Design the joint between a landing strut and the skid it stands on, for a 37.5 kg drone flown by pupils. The datum is the point where the two tube axes cross at right angles.

1. Strut: aluminium tube, 20 mm outside, 17 mm inside. Its square end is 12 mm from the datum. It leans 20° from the vertical and has no hole here.
2. Skid: aluminium tube, 18 mm outside, 15 mm inside, that runs through this joint and its twin 128 mm away, with a 3.2 mm cross hole at the datum, square to both axes.
3. The floor is 12.5 mm below the skid's axis; the joint must not touch it.
4. Rubber feet on the skid, 25 mm across, begin 76 mm from the datum, on the side away from the twin joint.
5. A hard landing pushes up with 370 N. In the air the joint carries only the skid's weight.
6. Both tubes must come out for replacement.
7. Wet grass, mud and sun; 6,000 a year.

At 6,000 a year a moulding in 30% glass-filled nylon is cheaper than a welded or milled joint, and doesn't corrode against the tubes.

Landing load should go through solid material, not friction. The strut's end stands on a shoulder: 370 N × cos 20° = 348 N on 87 mm² of tube wall is 4 MPa. The socket is 25 mm deep with a 2.5 mm wall. It is slit on the inner side, and one M3 bolt through two lugs pinches it shut, which is enough for the skid's weight.

The skid slides through a barrel 36 mm long, bored 18.1 mm, and an M3 bolt through its cross hole fixes it. Closed all round, a barrel of 11.4 mm radius would be 1.1 mm off the floor while the skid is unloaded. In a hard landing that is not enough. With the push at the near ends of the feet, and joints that turn with the skid, the skid sags by 370 N × (76 mm)² × (64 mm + 76 mm / 3) / (69,000 MPa × 2,670 mm⁴) = 1.0 mm, and the rubber gives by an estimated 1 mm more, so a closed barrel would strike the floor with about 1 mm still to go. The barrel is therefore open toward the floor, by a slot 13 mm wide at its ends and 12.6 mm in the middle. The slot's edges lie √(11.4² − 6.3²) = 9.5 mm below the skid's axis, which is 3.0 mm off the floor, and about 1 mm is left in a hard landing. The landing presses the skid into the closed upper side, and a skid of 18 mm can't drop through the slot. A core joins the two bores, so no thick lump is left between them. The moulded bores are tapered, so both are cut to size afterwards.

The model, in build123d:

```python
"""Skid tee. The origin lies where the strut's axis meets the skid's; z runs up the leaning strut, y along the skid, and x away from the drone's middle."""

import math
from build123d import *

DRAFT = 1
FINE_DRAFT = 0.6  # cores
STRUT_D = 20
SKID_D = 18
SLIDE_FIT = 0.1
PINCH_X, PINCH_W, PINCH_R, SLIT = -17, 11, 4, 1.5
TEE_R, TEE_H, TEE_SHOULDER, TEE_BARREL_R, TEE_BARREL_L, TEE_PINCH_Z = 12.5, 37, 12, 11.4, 36, 30
STRUT_PORT_D = 16
SPLAY = 20  # the strut's lean
TEE_SLOT_W = 13  # the barrel is open below, for the skid sags toward the floor in a hard landing
GEAR_BOLT_HOLE, GEAR_BOLT_SEAT = 3.2, 12.5  # an M3 x 30 bolt with a locknut crosses the skid


def lean(height, draft=FINE_DRAFT):
    """How far a drafted wall leans over its height."""
    return abs(height) * math.tan(math.radians(draft))


ALONG_X, ALONG_Y = (0, 90, 0), (90, 0, 0)


def half_section(*points):
    """A closed outline in the XZ plane, to be revolved: (r, z) about Z, or (x, r) about X."""
    with BuildSketch(Plane.XZ) as section:
        Polygon(*points, align=None)
    return section.sketch


def drafted(sketch, z0, z1, draft=DRAFT):
    """A plan at height z0, carried to z1 with its walls leaning in."""
    solids = []
    for face in sketch.faces():
        solid = Solid.extrude_taper(face if face.normal_at().Z > 0 else -face, (0, 0, abs(z1 - z0)), draft)
        solids.append(Pos(0, 0, z0) * (solid if z1 > z0 else solid.mirror(Plane.XY)))
    return solids


def peg(diameter, z0, z1, draft=FINE_DRAFT):
    """A drafted round boss or core pin on the z axis, with that diameter at its tip, z1."""
    with BuildPart() as pin:
        revolve(half_section((0, z0), (diameter / 2 + lean(z1 - z0, draft), z0), (diameter / 2, z1), (0, z1)), Axis.Z)
    return pin.part


def pad(length, width, radius=0):
    """A rectangular plan about the origin."""
    with BuildSketch() as plan:
        RectangleRounded(length, width, radius) if radius else Rectangle(length, width)
    return plan.sketch


ACROSS = Rot(*ALONG_Y)  # lays a plan into the XZ plane
LEVEL = Rot(0, SPLAY, 0)  # the floor's directions, seen from the strut


def pinch_lug(height):
    """A lug on the inner side of a socket, for an M3 bolt along y."""
    with BuildSketch() as plan:
        with Locations((PINCH_X + 4, height)):
            SlotCenterToCenter(8, 2 * PINCH_R)
    return [ACROSS * half for side in (-1, 1) for half in drafted(plan.sketch, 0, side * PINCH_W / 2)]


def strut_core(mouth, floor, slit_end):
    """The tapered core of a strut's socket, with the blade that forms its slit."""
    with BuildPart() as core:
        add(peg(STRUT_D - 0.5 - 2 * lean(mouth - floor), mouth, floor))
        add(Pos(-16, 0) * drafted(pad(16, SLIT + 0.4), mouth, slit_end, FINE_DRAFT)[0])
    return core.part


def strut_socket(mouth, floor):
    """A strut's socket as sized, with its lead-in."""
    with BuildPart() as socket:
        revolve(half_section((0, mouth), (STRUT_D / 2 + 0.5, mouth), (STRUT_D / 2, mouth + math.copysign(0.5, floor - mouth)), (STRUT_D / 2, floor), (0, floor)), Axis.Z)
    return socket.part


machined = True

with BuildPart() as tee:
    revolve(half_section((0, 0), (TEE_R - 2, 0), (TEE_R, TEE_SHOULDER), (TEE_R, TEE_H), (0, TEE_H)), Axis.Z)
    add([ACROSS * peg(2 * TEE_BARREL_R - 0.6, 0, side * TEE_BARREL_L / 2, DRAFT) for side in (-1, 1)] + pinch_lug(TEE_PINCH_Z))
    add([Rot(*ALONG_X) * peg(6.4, 0, side * GEAR_BOLT_SEAT, 5) for side in (-1, 1)])
    add([strut_core(TEE_H, TEE_SHOULDER, TEE_PINCH_Z - 12), peg(STRUT_PORT_D - 0.3, TEE_SHOULDER, 0)], mode=Mode.SUBTRACT)
    add([ACROSS * peg(SKID_D - 0.7, side * TEE_BARREL_L / 2, 0) for side in (-1, 1)], mode=Mode.SUBTRACT)
    add([LEVEL * Pos(0, 0, -10) * ACROSS * drafted(pad(TEE_SLOT_W, 10), side * TEE_BARREL_L / 2, 0, FINE_DRAFT)[0] for side in (-1, 1)], mode=Mode.SUBTRACT)
    if machined:
        add(strut_socket(TEE_H, TEE_SHOULDER), mode=Mode.SUBTRACT)
        Cylinder((SKID_D + SLIDE_FIT) / 2, TEE_BARREL_L, rotation=ALONG_Y, mode=Mode.SUBTRACT)
        Cylinder(GEAR_BOLT_HOLE / 2, 2 * GEAR_BOLT_SEAT, rotation=ALONG_X, mode=Mode.SUBTRACT)
        with Locations((PINCH_X, 0, TEE_PINCH_Z)):
            Cylinder(3.2 / 2, PINCH_W, rotation=ALONG_Y, mode=Mode.SUBTRACT)

result = tee.part
```
